Needed: the large chain wheel that drives a combat robot's twin wheels. It sits midway in the 20 mm gap between them; four are needed a year.

- It is driven 4 to 1 from a 13-tooth pinion by chain of 6.35 mm pitch, with 3.3 mm rollers, 3.2 mm between the inner plates and plates 6 mm high.
- A carrier disc, 62 mm across, clamps it from each side. Each carrier has a centring spigot, 23.9 mm in diameter and 1.1 mm long.
- Three M6 bolts pass through wheels, carriers and this part, evenly spaced at 24 mm from the axis.
- The tyres are 150 mm across, and the chain must stay off the floor.
- Peak torque is 22.7 N m, in both directions. The wheel set floats 0.5 mm each way along its axle.
- Dust and grit reach the chain.

Four times 13 gives 52 teeth, on a pitch diameter of 105 mm. The chain's outer edge then runs about 19 mm above the floor.

A plain disc is enough, since the carriers supply the hub. It is 2.5 mm thick. The two spigots take up 2.2 mm of its 24 mm bore without meeting, and the chain has 0.7 mm of side room for most of the wheels' float. That is 0.35 mm a side against a float of 0.5, so at the end of the float a chain plate can overlap a tooth by 0.15 mm. On square edges the plate could land and the chain climb off. The tooth tips are therefore bevelled on both faces, 0.5 mm into the thickness and 1 mm down from the tip, which leaves them 1.5 mm wide and leads the plates in. The bevels end above the pitch circle, so the rollers still bear on the full thickness. Three 6.6 mm holes pass the bolts, with 8.7 mm of steel between them and the bore.

At 22.7 N m the chain pulls with 22.7 / 0.0526 = 432 N, and each bolt passes on about 315 N. C45 resists wear from the gritty chain better than mild steel.

The blank is laser-cut and screwed down by its bolt holes. Bore and teeth are then milled in one set-up, so they run true to each other. The tip bevels are turned last, on one face and then the other, and deburred. Oil keeps rust off.

CAD program (build123d, mm):

```python
"""Wheel sprocket."""

import math
from build123d import *

CLEAR = {3: 3.4, 4: 4.5, 5: 5.5, 6: 6.6, 8: 9, 14: 14.2}
WHEEL_BORE = 24
WHEEL_BOLT_R = 24
CHAIN_PITCH = 6.35
CHAIN_ROLLER = 3.3
SPROCKET_TEETH = 52
SPROCKET_T = 2.5
BEVEL_IN, BEVEL_DOWN = 0.5, 1  # off the tooth tips on each face, to lead the chain's plates in
WHEEL_BOLTS = [(WHEEL_BOLT_R * math.cos(math.radians(a)), WHEEL_BOLT_R * math.sin(math.radians(a))) for a in (20, 140, 260)]


def pitch_radius(teeth):
    return CHAIN_PITCH / 2 / math.sin(math.pi / teeth)


def tip_radius(teeth):
    return round(pitch_radius(teeth) + 0.2 * CHAIN_PITCH, 1)


def tooth_gap(teeth):
    """The gap between two teeth, on +x: roller seat and flanks to ISO 606."""
    seat, flank, p, r = 0.52 * CHAIN_ROLLER, 0.12 * CHAIN_ROLLER * (teeth + 2), pitch_radius(teeth), tip_radius(teeth) + 0.3
    half = math.radians(65 - 45 / teeth)
    lean = Vector(-math.cos(half), math.sin(half))
    root, centre = Vector(p, 0) + lean * seat, Vector(p, 0) + lean * (seat + flank)
    turn = math.atan2(centre.Y, centre.X) - math.acos((centre.length ** 2 + r ** 2 - flank ** 2) / (2 * centre.length * r))
    tip = Vector(r * math.cos(turn), r * math.sin(turn))
    with BuildSketch() as gap:
        with BuildLine():
            ThreePointArc((root.X, root.Y), (p - seat, 0), (root.X, -root.Y))
            RadiusArc((root.X, root.Y), (tip.X, tip.Y), -flank)
            RadiusArc((root.X, -root.Y), (tip.X, -tip.Y), flank)
            Polyline((tip.X, tip.Y), (r + 1, tip.Y), (r + 1, -tip.Y), (tip.X, -tip.Y))
        make_face()
    return gap.sketch


def toothed_outline(teeth):
    gap = tooth_gap(teeth)
    with BuildSketch() as outline:
        Circle(tip_radius(teeth))
        with PolarLocations(0, teeth):
            add(gap, mode=Mode.SUBTRACT)
    return outline.sketch


with BuildPart() as sprocket:
    extrude(toothed_outline(SPROCKET_TEETH), SPROCKET_T / 2, both=True)
    tip, face = tip_radius(SPROCKET_TEETH), SPROCKET_T / 2
    # What the bevels cut away, in half section; it runs on past tip and face
    waste = [(tip + BEVEL_DOWN, face - 2 * BEVEL_IN), (tip + BEVEL_DOWN, face + BEVEL_IN), (tip - 2 * BEVEL_DOWN, face + BEVEL_IN)]
    with BuildSketch(Plane.XZ):
        for side in (-1, 1):
            Polygon(*[(r, side * z) for r, z in waste][::side], align=None)
    revolve(axis=Axis.Z, mode=Mode.SUBTRACT)
    Hole(WHEEL_BORE / 2)
    with Locations(*[(-y, x) for x, y in WHEEL_BOLTS]):
        Hole(CLEAR[6] / 2)

result = sprocket.part
```
